- Job: a teal button that closes the middle of each ear on a toy robot's head.
- Needed: 400,000 a year, two per toy.
- It sits on a white ABS ring whose outer face is flat to 13 mm from the axis.
- On the axis the ring has a 3 mm through hole, 7.2 mm deep, with a small countersink.
- Moulding recesses in the ring reach up to 10 mm from the axis. The button must hide them all.
- Children of three will try to pick it off with their nails. It must never come loose, as it is small enough to swallow.

Hiding the recesses and never coming off are the whole task. I make the button 23 mm across, so its rim stands on sound plastic between 10 and 11.5 mm from the axis.

Since the ring is ABS, I mould this in teal ABS too: solvent cement then welds the two. The rim alone offers π(11.5² − 10²) = 101 mm² of joint. A 2.9 mm peg, 3 mm long with a tapered tip, centres the button in the hole while the cement sets.

The button rises 5.4 mm. Solid, it would sink as it cools, so it is a cup with walls about 1.5 mm thick. The post that carries the peg could spoil this: solid and 3.6 mm thick where it meets the 1.5 mm crown, it would leave a dimple in the middle of the face. So I make the post 3 mm thick and core it from the peg's tip, 1.4 mm wide and 6.9 mm deep, which leaves it a wall of about 0.8 mm, little more than half the crown's. The edge is rounded, which gives a fingernail little to catch. A V groove at 8.3 mm radius decorates it and leaves about 1 mm beneath. Cup, peg and core lie on one axis and pull straight from the mould.

CAD program (CadQuery, mm):

```python
"""Ear disc."""

import math
import cadquery as cq

THIN = 1.5  # wall of the cup
GAP = 0.1  # the peg's play in the ring's hole, on the diameter
EAR_PEG = 3
PEG_CORE = 1.4  # hole up the peg and its post, so that the face doesn't sink
DISC_D, DISC_RISE, DISC_LINE = 23, 5.4, (8.3, 3.7)  # groove: radius, height of its floor


def rounded(before, corner, after, radius):
    """Start, middle and end of the arc that rounds a corner."""
    p = cq.Vector(*corner)
    a, b = (p - cq.Vector(*before)).normalized(), (cq.Vector(*after) - p).normalized()
    half = a.getAngle(b) / 2
    leg = radius * math.tan(half)
    middle = p + (b - a).normalized() * (radius / math.cos(half) - radius)
    return [(v.x, v.y) for v in (p - a * leg, middle, p + b * leg)]


def turned(profile):
    """An outline (radius, height) revolved about the Z axis."""
    return cq.Workplane("XZ").polyline(profile).close().revolve(360, (0, 0, 0), (0, 1, 0))


r = DISC_D / 2
rim, shoulder, crown, top = (r, 0), (r - 0.3, DISC_RISE - 2.2), (r / 3, DISC_RISE), (0, DISC_RISE)
shoulder_arc = rounded(rim, shoulder, crown, 2.5)
crown_arc = rounded(shoulder, crown, top, 18)
disc = (
    cq.Workplane("XZ")
    .moveTo(0, 0)
    .lineTo(*rim)
    .lineTo(*shoulder_arc[0])
    .threePointArc(*shoulder_arc[1:])
    .lineTo(*crown_arc[0])
    .threePointArc(*crown_arc[1:])
    .lineTo(*top)
    .close()
    .revolve(360, (0, 0, 0), (0, 1, 0))
)
disc = disc.cut(turned([(0, -1), (r - THIN, -1), (r - THIN - 0.2, DISC_RISE - 3.2), (r / 3, DISC_RISE - THIN), (0, DISC_RISE - THIN)]))
line, floor = DISC_LINE
disc = disc.cut(turned([(line, floor), (line + 1, floor + 1), (line - 1, floor + 1)]))
# Post and peg in one, cored up to the crown
disc = disc.union(turned([(0, DISC_RISE - 1), (EAR_PEG / 2, DISC_RISE - 1), ((EAR_PEG - GAP) / 2, 0), ((EAR_PEG - GAP) / 2, -2.6), (EAR_PEG / 2 - 0.3, -3), (0, -3)]))
disc = disc.cut(turned([(0, -3.1), (PEG_CORE / 2, -3.1), (PEG_CORE / 2 - 0.07, DISC_RISE - THIN), (0, DISC_RISE - THIN)]))

result = disc
```
